- Rim for a free-running rear wheel of an indoor robot that weighs 340 kg full.
- Datum: the hub's inner face, z 0, outward positive.
- Axle: 25 mm, with two sealed 6205 bearings (52 mm outside, 15 wide), their outer faces at z 0 and z 47. A 17 mm spacer parts the inner rings.
- A 56 mm washer and an M8 cap screw close the hub outside and reach z 61; they mustn't stand out of the wheel.
- Tyre: solid rubber ring, 200 mm across, 68 wide, from z 6 to 74. It is pressed on a 150 mm seat; a groove in its bore, 160 mm across, lies at z 27 to 51.
- Load: up to 1.7 kN on the tyre's middle, plus 300 N sideways at the floor in turns.
- Dry floors, dust. 600 a year.

Everything on this rim is round and two bearing seats must run true, so it is turned from 6061-T6 bar and bored from both sides. At 600 a year a casting tool would still leave most of that turning to do.

The tyre's middle is at z 40 and the outer bearing's at 39.5, so that bearing takes almost the whole 1.7 kN. Turning adds 300 × 0.1 / 0.032 = 0.9 kN; the sum of 2.6 kN is a third of a 6205's static rating.

Both seats are 15 mm deep and 0.016 mm under 52 mm, a light press. Between them the bore narrows to 46 mm and leaves a shoulder for each outer ring.

The tread is 150 mm across with a 160 mm rib, 24 mm wide, that fills the tyre's groove and stops it creeping sideways in turns. The rim ends at z 72, 2 mm inside the tyre's face, so rubber touches a wall first. A dish, 108 mm wide at the hub and 128 mm at the mouth, takes in the washer and screw.

The part in OpenSCAD (millimetres):

```openscad
// Wheel rim.

$fn = 240;

REAR_W = 68;
REAR_X = 364;
RIM_D = 150;
WHEEL_BEARING = [25, 52, 15];  // 6205
HUB_X = 358;
HUB_L = 47;
DISH = [108, 128];
RIB_D = 160;
RIB_Z = [21, 45];  // a rib round the rim keys the tyre; from the tyre's inner face
SEAT_GRIP = 0.016;

// r, z of stepped diameters from z on, each [diameter, z of its end]. Corners that stand out are chamfered.
function steps(z, lengths, edge = 0.5, bore = false) =
    let (way = bore ? 1 : -1, last = len(lengths) - 1)
    [for (k = [0 : last])
        let (
            d = lengths[k][0],
            start = k == 0 ? z : lengths[k - 1][1],
            end = lengths[k][1],
            before = k == 0 ? edge : min(edge, max((lengths[k - 1][0] - d) * way / 4, 0)),
            after = k == last ? edge : min(edge, max((lengths[k + 1][0] - d) * way / 4, 0))
        )
        each [
            if (before > 0) [d / 2 + way * before, start],
            [d / 2, start + before],
            [d / 2, end - after],
            if (after > 0) [d / 2 + way * after, end]
        ]
    ];

// Revolves a profile about Z.
module turned(outside, bore) {
    rotate_extrude()
        polygon(concat(outside, [for (i = [len(bore) - 1 : -1 : 0]) bore[i]]));
}

RIM_L = REAR_X + REAR_W - 2 - HUB_X;
RIB_ENDS = [for (z = RIB_Z) REAR_X - HUB_X + z];
SEAT_D = WHEEL_BEARING[1] - SEAT_GRIP;

RIM_OUTSIDE = steps(0, [
    [76, REAR_X - HUB_X],
    [RIM_D, RIB_ENDS[0]],
    [RIB_D, RIB_ENDS[1]],
    [RIM_D, RIM_L]
], edge = 1);

RIM_BORE = concat(
    steps(0, [
        [SEAT_D, WHEEL_BEARING[2]],
        [46, HUB_L - WHEEL_BEARING[2]],
        [SEAT_D, HUB_L]
    ], bore = true),
    [[DISH[0] / 2, HUB_L], [DISH[1] / 2, RIM_L]]
);

turned(RIM_OUTSIDE, RIM_BORE);
```
